Keep rain out of the joint between an outdoor base and its plastic sonar lid.

The base's top is flat, with an opening of 66.6 × 181.6 mm, corner radius 4.3 mm. The lid is centred on the opening. Its skirt stands on the base round it, with inner faces 73 × 188 mm apart and a corner radius of 7.5 mm. Between the base's top and the underside of the lid's roof, 1.0 mm remains once the lid is down. The seal has to lie in that ring and may not hang into the opening.

Screws pull the lid down from inside, up to 45 mm apart along the sides. The lid's roof is only 1.6 mm thick and must stay flat, since a circuit board lies against it. The seal is laid on the base before the lid comes. We build 5,000 bases a year.

A thin roof held every 45 mm would bow over a stiff seal, so this one is soft closed-cell foam, which also takes up no water. It is 1.5 mm thick when free and 1.0 mm when fitted. That squeeze of a third still leaves contact where the roof lifts a little between screws.

The ring is 3 mm wide. Outside it measures 72.6 × 187.6 mm, which leaves 0.2 mm to the skirt, so it drops in without catching. Inside it ends flush with the opening. The corners follow those of the lid, so the width stays the same all round.

It is one closed ring, as a strip would have a butt joint that leaks. A steel-rule die cuts it from self-adhesive sheet, and the adhesive holds it on the base until the lid is screwed down.

The model, in CadQuery:

```python
"""Array gasket."""

import cadquery as cq

PANEL_W = 76
PANEL_L = 191
PANEL_R = 9
SKIRT_T = 1.1
CLOTH_T = 0.4
GASKET_W, GASKET_T, GASKET_GAP = 3, 1.5, 0.2  # squeezed to 1 between the panel's roof and the housing
GASKET_INSET = CLOTH_T + SKIRT_T + GASKET_GAP
TRAY_INSET = GASKET_INSET + GASKET_W


def panel_plan(height, inset=0):
    return (
        cq.Workplane("XY")
        .rect(PANEL_W - 2 * inset, PANEL_L - 2 * inset)
        .extrude(height)
        .edges("|Z")
        .fillet(PANEL_R - inset)
    )


outer, inner = panel_plan(GASKET_T, GASKET_INSET), panel_plan(GASKET_T, TRAY_INSET)
gasket = outer.cut(inner)

result = gasket
```
